Shoes and trolleys hit the bottom of a reception robot's base, so a kick strip is wanted round its painted shell, which measures about 511 by 523 mm at its lower edge, 36 mm above the floor, and narrows by 3 mm up to 67 mm, where other trim begins. The strip shares eleven M4 screws with the shell, all 50 mm above the floor, the rear two 170 mm either side of the middle. At the back it must leave room for a battery lid 144 mm wide and for 50 mm caster wheels that swing out as far as 150 mm either side; the robot crosses 8 mm door strips, and 100 are built a year.

The strip follows a curved, slightly tapered shell, so I form it over a plug of the same shape, as a shallow tub in 4 mm ABS, and saw out a ring. The sheet thins as it stretches down the plug's sides, to roughly the 3 mm drawn. The sheet is dark grey throughout, so scuffs show no other colour.

It runs from 32 to 67 mm above the floor. That covers the shell's lower edge by 4 mm and stays well clear of an 8 mm door strip. A glue line of 0.1 mm lies between strip and shell, and the eleven holes are 4.5 mm for the shared M4 screws.

At the back the ring is cut right through over 145.2 mm, a gap of 0.6 mm each side of the battery lid. Out to 150 mm either side only the part above 53 mm remains, so the casters pass beneath it. The rear screws, at 170 mm, still have full-height material round them.

The part in CadQuery (millimetres):

```python
"""Base rim."""

import math
import cadquery as cq

WALL = 3
TACK = 0.1
CLEAR = {3: 3.4, 4: 4.5, 5: 5.5, 6: 6.6}  # clearance holes by screw size
HATCH_GAP = 0.6
BASE = [(10, 257, 263), (40, 255.5, 261.5), (70, 254, 260), (100, 252, 258), (135, 247, 253), (166, 241, 246), (180, 238, 242)]
BASE_N = 2.45
RIM_Z = (32, 67)
RIM_SCREW_Z = 50
RIM_SCREW_PITCH = 100
REAR_SCREW_X = 170
CASTER_ARCH = (300, 53)
BATTERY_LID = (144, 119)


def smooth(rows, parts):
    """The rows, with more between them, on smooth curves through the given ones."""
    steps = [math.hypot(b[0] - a[0], max(abs(v - u) for u, v in zip(a[1:5], b[1:5]))) for a, b in zip(rows, rows[1:])]
    rates = [[(v - u) / h for u, v in zip(a, b)] for a, b, h in zip(rows, rows[1:], steps)]
    inner = [[(p * k + q * h) / (h + k) for p, q in zip(a, b)] for a, b, h, k in zip(rates, rates[1:], steps, steps[1:])]
    slopes = [rates[0], *inner, rates[-1]]
    return [tuple((1 + 2 * t) * (1 - t) ** 2 * a + t * (1 - t) ** 2 * h * p + t * t * (3 - 2 * t) * b + t * t * (t - 1) * h * q
                  for a, b, p, q in zip(rows[k], rows[k + 1], slopes[k], slopes[k + 1]))
            for k, h in enumerate(steps) for t in (i / parts for i in range(parts))] + [tuple(rows[-1])]


def row_at(rows, z):
    fine = smooth(rows, 16)
    k = next(i for i, r in enumerate(fine) if r[0] > z)
    a, b = fine[k - 1], fine[k]
    return tuple(u + (v - u) * (z - a[0]) / (b[0] - a[0]) for u, v in zip(a, b))


def oval(row, count=32):
    """Points round a closed section: z, x0, x1, y0, y1 and its fullness (2 is an ellipse)."""
    z, x0, x1, y0, y1, n = row
    points = []
    for k in range(count):
        c, s = -math.cos(2 * math.pi * k / count), -math.sin(2 * math.pi * k / count)
        r = (abs(c) ** n + abs(s) ** n) ** (1 / n)
        points.append(cq.Vector((x0 + x1) / 2 + (x1 - x0) / 2 * c / r, (y0 + y1) / 2 + (y1 - y0) / 2 * s / r, z))
    return points


def lofted(grid, grow):
    """The solid through a grid of points, grown (or shrunk) square to its surface."""
    wires, last, count = [], len(grid) - 1, len(grid[0])
    for i, row in enumerate(grid):
        below, above, points = grid[max(i - 1, 0)], grid[min(i + 1, last)], []
        for j, p in enumerate(row):
            up = cq.Vector()
            for d in (p - below[j], above[j] - p):
                if d.Length > 0:
                    up = up + d.normalized()
            along = row[(j + 1) % count] - row[(j - 1) % count]
            points.append(p + along.cross(up).normalized() * grow)
        if i in (0, last):
            level = sum(q.z for q in points) / count
            points = [cq.Vector(p.x, p.y, level) for p in points]
        curve = cq.Edge.makeSpline(points, periodic=True, parameters=list(range(count + 1)))
        wires.append(cq.Wire.assembleEdges([curve]))
    return cq.Solid.makeLoft(wires)


def base(grow=0):
    return cq.Workplane(obj=lofted([oval((z, -x, x, -y, y, BASE_N), 48) for z, x, y in smooth(BASE, 2)], grow))


def on_base(quarter, offset, z):
    """The plane that touches the base shell, offset from the middle of its front (0), left (1), back (2) or right (3)."""
    def spot(offset, z):
        _, x, y = row_at(BASE, z)
        wide, deep = (y, x) if quarter % 2 else (x, y)
        return cq.Vector(offset, -deep * (1 - abs(offset / wide) ** BASE_N) ** (1 / BASE_N), z)
    across = spot(offset + 1, z) - spot(offset - 1, z)
    normal = across.cross(spot(offset, z + 1) - spot(offset, z - 1))
    front = cq.Plane(spot(offset, z), across, normal)
    return cq.Plane(cq.Location((0, 0, 0), (0, 0, 1), 90 * quarter) * cq.Location(front))


def rim_screws():
    """The planes of the eleven screws round the rim, on the base shell."""
    return [on_base(quarter, offset, RIM_SCREW_Z) for quarter in range(4)
            for offset in ((-REAR_SCREW_X, REAR_SCREW_X) if quarter == 2 else (-RIM_SCREW_PITCH, 0, RIM_SCREW_PITCH))]


def rear_notch(width, top):
    return cq.Workplane("XY", origin=(0, 150, 0)).box(width, 250, top, centered=(True, False, False))


band = cq.Workplane("XY", origin=(0, 0, RIM_Z[0])).rect(800, 800).extrude(RIM_Z[1] - RIM_Z[0])
part = base(TACK + WALL).intersect(band).cut(base(TACK))
for plane in rim_screws():
    part = part.cut(cq.Workplane(plane).circle(CLEAR[4] / 2).extrude(6, both=True))
part = part.cut(rear_notch(BATTERY_LID[0] + 2 * HATCH_GAP, BATTERY_LID[1])).cut(rear_notch(*CASTER_ARCH))

result = part
```
